A 2.2 kg lead-acid battery, 151 mm long, 94 mm wide and 65 mm high, must stay in its holder when the robot that carries it is lifted roughly or falls over; allow twice the battery's weight. The retainer goes over the battery lengthwise. It bears on two foam pads stuck to it, each 6 mm thick when free and centred 45 mm either side of the middle. The holder's end walls reach 3.2 mm beyond the battery, and M4 screws from above stand 92.5 mm either side of the middle, on a surface level with the battery's underside. Battery changes need hand tools only. Ten are made a year.

Two screws and a hat-shaped strip are enough: undo them and the battery lifts out. The strip is 5052-H32, 20 x 2 mm, laser-cut with its holes and bent four times to one inside radius of 2 mm.

Inside, the legs stand 4 mm off the battery's ends, which clears the holder's walls by 0.8 mm. The top's underside is 69.4 mm above the seat of the feet. That squeezes the pads from 6 to 4.4 mm, so they still press when battery and bends vary by a millimetre or so.

Each foot reaches 20 mm out from the leg's inner side. Its 4.5 mm hole is far enough from the bend for an M4 button head to sit flat. The toes are rounded by 3 mm.

With the battery hanging at twice its weight, each pad pushes with 22 N, 35 mm from a leg. That is about 770 N mm on a modulus of 13 mm³, or 59 MPa, against a yield of about 190.

CAD program (FreeCAD, mm):

```python
"""Long strap."""

import FreeCAD as App
import Part
from FreeCAD import Vector

M4_CLEAR = 4.5
SHEET, BEND_R = 2, 2  # all aluminium sheet
LAMP_BATTERY = (94, 151, 65, 3)
STRAP_W, STRAP_GAP, STRAP_FOOT, STRAP_HOLE, STRAP_CORNER = 20, 4, 20, 13, 3
PAD_SQUEEZED = 4.4


def edges_along_x(shape, *points):
    """The edges along x, centred on x = 0, that pass through the points y and z."""
    return [e for e in shape.Edges
            if any(e.CenterOfMass.distanceToPoint(Vector(0, y, z)) < 1e-3 for y, z in points)]


def strap_span(battery):
    """From the battery's middle to the inside of the strap's leg."""
    return battery[1] / 2 + STRAP_GAP


def strap_holes(battery):
    return [(0, s * (strap_span(battery) + STRAP_HOLE)) for s in (-1, 1)]


def bent_strap(battery):
    """The strap with square toes; z = 0 is the seat of the feet, level with the battery's underside."""
    inside, under = strap_span(battery), battery[2] + PAD_SQUEEZED
    outside, top = inside + SHEET, under + SHEET
    toe = inside + STRAP_FOOT
    outline = [
        (-toe, 0), (-inside, 0), (-inside, under), (inside, under), (inside, 0), (toe, 0),
        (toe, SHEET), (outside, SHEET), (outside, top), (-outside, top), (-outside, SHEET), (-toe, SHEET),
    ]
    points = [Vector(-STRAP_W / 2, y, z) for y, z in outline]
    strap = Part.Face(Part.makePolygon(points + points[:1])).extrude(Vector(STRAP_W, 0, 0))

    # outer and inner faces of the bends
    outer = edges_along_x(strap, (-inside, 0), (inside, 0), (-outside, top), (outside, top))
    strap = strap.makeFillet(BEND_R + SHEET, outer)
    inner = edges_along_x(strap, (-outside, SHEET), (outside, SHEET), (-inside, under), (inside, under))
    return strap.makeFillet(BEND_R, inner)


battery = LAMP_BATTERY

piece = bent_strap(battery)
toe = strap_span(battery) + STRAP_FOOT
toes = [e for e in piece.Edges
        if abs(abs(e.CenterOfMass.y) - toe) < 1e-3 and abs(e.CenterOfMass.z - SHEET / 2) < 1e-3]
piece = piece.makeFillet(STRAP_CORNER, toes)
for x, y in strap_holes(battery):
    piece = piece.cut(Part.makeCylinder(M4_CLEAR / 2, SHEET, Vector(x, y, 0)))

result = piece
Part.show(result)
```
